A toy's torso twists 15° each way round a fixed collar. This part stops it from being lifted off. Datum: the twist axis and the collar's top face, with x to the toy's left and y to the rear.

- The torso's flange has a bore of 55.9 mm round the 55.6 mm collar. Its top lies 0.2 to 0.5 mm below the collar's top. At the rear a gap 22 mm wide, for a stop, cuts through it.
- A gearbox 20.6 mm wide (x) and 48 long (y) stands up through the centre. A lamp 4.8 mm across protrudes from its front to y = −25.8. The part goes on from above, past both.
- Fixing points in the collar: x ±19, y ±11, for 2.3 mm screws.
- Two lamp leads pass at (18.4, −5.5) and (−11.6, −17.2), already fitted with plugs.
- The torso wall leaves a radius of 30.3 mm where it is closest.
- A child may pull up with 90 N.
- The greased flange may rub on it.
- Yearly need: 300,000.

A flat disc is enough: it lies on the collar and overhangs the flange's bore. At 59 mm diameter it covers the flange by 1.5 mm, except at the rear gap, and clears the torso wall by 0.8. A disc of 60 mm would cover 2 mm, but clear the wall by only 0.3. The play in the screw holes and on the collar, 0.15 each, can use that up, and then the wall would scrape on the rim. At 59 mm, 0.5 is left even so.

The flange may rub under it, so it is moulded in acetal, which slides well when greased. It is 1.6 mm thick. Four screws hold it through 2.6 mm holes. Each side takes 45 N from the flange, at x = 28 at most, and heels on the collar at the opening's edge, x = 10.5. Its two screws, at x = 19, so carry up to 45 × 17.5 / 8.5 = 93 N, or 46 N each, which such screws hold easily. Along the line through them the disc bends under 45 × 9 = 405 N mm. Holes and slot leave about 38 mm of its width there, so the stress is 405 / (38 × 1.6² / 6) = 25 MPa; acetal yields at about 60.

The centre opening is 21 × 48.4 mm, 0.2 clear of the gearbox all round, with a bay at the front for the lamp. The plugs are too big for a small hole, so they go through the large opening first. Each lead then slips sideways into a 2 mm slot that runs out from it.

Being flat, the part needs only a plain two-part mould with an edge gate.

CAD program (build123d, mm):

```python
"""Waist retainer. Keeps the torso's flange on the collar."""

import math
from build123d import *

DRAFT = 1
RIB_DRAFT = 0.7
FREE_D = 2.6
CHEST_LAMP_Z = 87.2
RETAINER_R = 29.5  # clears the torso's wall by more than the play in screw holes and collar
RETAINER_T = 1.6
WAIST_SCREWS = [(x, y) for x in (19, -19) for y in (11, -11)]
LEAD_SLOTS, LEAD_SLOT_W = [(18.4, -5.5), (-11.6, -17.2)], 2  # ends of the slots for the leads of floor and chest lamps
CASE_OUT = 10.3
CASE_RIM = 1.6
CASE_END = 24


def polar(length, degrees, start=(0, 0)):
    return start[0] + length * math.cos(math.radians(degrees)), start[1] + length * math.sin(math.radians(degrees))


def bearing(a, b):
    return math.degrees(math.atan2(b[1] - a[1], b[0] - a[0]))


Y = Vector(0, 1, 0)
Z = Vector(0, 0, 1)
SUBTRACT = Mode.SUBTRACT


def peg(start, way, length, d, draft=RIB_DRAFT):
    """A round pin, boss or hole from start along way, narrowing by draft (widening, if that is negative)."""
    at = Plane(origin=start, z_dir=way)
    return Solid.make_cone(d / 2, d / 2 - length * math.tan(math.radians(draft)), length, at) if draft else Solid.make_cylinder(d / 2, length, at)


def inset(points, by):
    """The polygon, so much smaller all round."""
    turn = math.copysign(1, sum(a[0] * b[1] - a[1] * b[0] for a, b in zip(points, [*points[1:], points[0]])))
    out = []
    for before, here, after in zip([points[-1], *points[:-1]], points, [*points[1:], points[0]]):
        a, b = (Vector(*polar(turn, bearing(p, q) + 90)) for p, q in ((before, here), (here, after)))
        out.append(tuple(Vector(*here) + (a + b) * (by / (1 + a.dot(b))))[:2])
    return out


def prism(at, points, depth, draft=0):
    """The polygon on the plane at, raised by depth and narrowing by draft."""
    ends = [[at.from_local_coords((*p, high)) for p in ring] for ring, high in ((points, 0), (inset(points, abs(depth) * math.tan(math.radians(draft))), depth))]
    sides = [[ends[0][k - 1], ends[0][k], ends[1][k], ends[1][k - 1]] for k in range(len(points))]
    return Solid(Shell([Face(Wire.make_polygon(corners)) for corners in ends + sides])).fix()


def rect(a0, a1, b0, b1):
    return [(a0, b0), (a1, b0), (a1, b1), (a0, b1)]


def whole(half):
    """An outline from its right half."""
    return [*half, *[(-a, b) for a, b in half[::-1] if a]]


def level(z):
    return Plane.XY.offset(z)


CHEST_LAMP = Plane(origin=(0, CASE_RIM - CASE_END, CHEST_LAMP_Z), x_dir=Z, z_dir=-Y)


def tower_hole(z):
    """The opening for the gearbox and its lamp, with the slots for the leads. The leads' plugs go through first, and the leads slip into the slots."""
    corners = whole([(CASE_OUT - 0.6, -CASE_END - 0.2), (CASE_OUT + 0.2, -CASE_END + 0.6), (CASE_OUT + 0.2, CASE_END - 0.6), (CASE_OUT - 0.6, CASE_END + 0.2)])
    slots = [part for x, y in LEAD_SLOTS for part in (prism(level(z - 1), rect(0, x, y - LEAD_SLOT_W / 2, y + LEAD_SLOT_W / 2), 4), peg((x, y, z - 1), Z, 4, LEAD_SLOT_W, 0))]
    return [prism(level(z - 1), corners, 4), peg((0, CHEST_LAMP.origin.Y - 0.9, z - 1), Z, 4, 5.4, 0), *slots]


with BuildPart() as retainer:
    add(peg((0, 0, 0), Z, RETAINER_T, 2 * RETAINER_R, DRAFT))
    add(tower_hole(0), mode=SUBTRACT)
    with Locations(*WAIST_SCREWS):
        Hole(FREE_D / 2)

result = retainer.part
```
